- Closes the top of a floor-standing electronics rack over live terminals. It goes on last and comes off for service, so one person must be able to lift it.
- Datum: the middle of the roof opening.
- The front and rear frame members leave 690 mm between them. Along each side runs a ledge 26 mm wide, 1.5 mm below the top of those members. The ledges' outer faces are 600 mm apart, and their outer bends have a 3 mm radius.
- Each ledge has three M5 threads, 285 mm from the middle line, at 0 and 220 mm to front and rear.
- About 43 mm is free underneath.
- Warm air leaves through slots in the side rails, not through the roof.
- An earth lead ends on an M5 stud underneath, 170 mm to the left of the middle, seen from the front, and 290 mm to the rear.
- Load: its own weight and a hand leaning on it. Indoors, 18 to 30 °C.
- 60 a year.

A plain cover that one person can lift calls for thin sheet with stiff edges. I use 1.5 mm DC01, laser cut, folded, given a welded earth stud and then powder coated. It then lies flush with the frame and weighs about 0.594 × 0.688 × 0.0015 × 7,850 = 4.8 kg, plus its flanges.

- **Outline:** 594 x 688 mm. The sides end where the ledges' bends begin, and 1 mm stays free at front and rear.
- **Flanges:** the sides rest on the ledges, but the front and rear edges span 548 mm with nothing under them. Each gets a 14 mm flange turned down.
- **Corners:** the flanges stop 26 mm short of the sheet's sides. They would otherwise land on the ledges; now they clear them by 3 mm.
- **Holes:** six of 5.5 mm for the M5 screws, 12 mm from the edge.
- **Earth stud:** without it the roof, a metal sheet over live terminals, has no earth. An M5 x 10 weld stud with a collar goes on underneath, at x = -170, y = 290, before the sheet is coated. It is capped for coating, so that the collar stays bare for the lead. The stud is a bought part, so the model shows the sheet alone.
- **No vents:** the air has its way out at the sides, and a closed sheet keeps dropped screws off the terminals.

The model, in build123d:

```python
"""Roof."""

from build123d import *

CLEAR = {2.9: 3.2, 3: 3.4, 4: 4.5, 5: 5.5, 6: 6.6, 10: 11, 12: 13.5}
WIDTH = 600
DEPTH = 800
FRAME_T = 1.5
POST_DEPTH = 55
SIDE_L = DEPTH - 2 * POST_DEPTH
SKIRT_FLANGE = 26
LID_W, LID_FLANGE, LID_SCREWS = WIDTH - 6, 14, [(x, y) for x in (-285, 285) for y in (-220, 0, 220)]
ROOF_L = SIDE_L - 2


def fold(points, t):
    """Section of a sheet that lies to the left of the line through the points; each bend has an inside radius of t."""
    line = [Vector(p) for p in points]
    ways = [(b - a).normalized() for a, b in zip(line, line[1:])]
    left = [Vector(-w.Y, w.X) for w in ways]
    other = [p + (a + b) * (t / (1 + a.dot(b))) for p, a, b in zip(line, left[:1] + left, left + left[-1:])]
    with BuildSketch() as section:
        Polygon(*line, *other[::-1], align=None)
        for p, q, a, b in zip(line[1:], other[1:], ways, ways[1:]):
            outer, inner = (p, q) if a.cross(b).Z > 0 else (q, p)
            fillet(section.vertices().sort_by_distance(inner)[0], t)
            fillet(section.vertices().sort_by_distance(outer)[0], 2 * t)
    return section.sketch


def channel(w, depth, t):
    """Section of a channel with its back on y = 0 and its flanges toward -y."""
    return fold([(w / 2, -depth), (w / 2, 0), (-w / 2, 0), (-w / 2, -depth)], t)


def pierce(points, d, plane=Plane.XY, depth=1000):
    """Round holes, so deep to both sides of the plane."""
    with BuildSketch(plane) as holes:
        with Locations(*points):
            Circle(d / 2)
    extrude(holes.sketch, depth, both=True, mode=Mode.SUBTRACT)


def cut_out(points, size, plane=Plane.XY, depth=1000, r=0):
    """Rectangular openings, so deep to both sides of the plane."""
    with BuildSketch(plane) as openings:
        with Locations(*points):
            RectangleRounded(*size, r) if r else Rectangle(*size)
    extrude(openings.sketch, depth, both=True, mode=Mode.SUBTRACT)


def corners(w, h, x=0, y=0):
    return [(x + i * w / 2, y + j * h / 2) for i in (-1, 1) for j in (-1, 1)]


def lid(length):
    """Roof or floor sheet, stiffened at both ends by flanges that stop short of the side rails."""
    extrude(Plane.YZ * channel(length, LID_FLANGE, FRAME_T), LID_W / 2, both=True)
    cut_out(corners(LID_W, length), (2 * SKIRT_FLANGE, 5 * FRAME_T))
    pierce(LID_SCREWS, CLEAR[5])


# The earth stud, a bought part, is welded on underneath at x = -170, y = 290 before coating.
with BuildPart() as roof:
    lid(ROOF_L)

result = roof.part
```
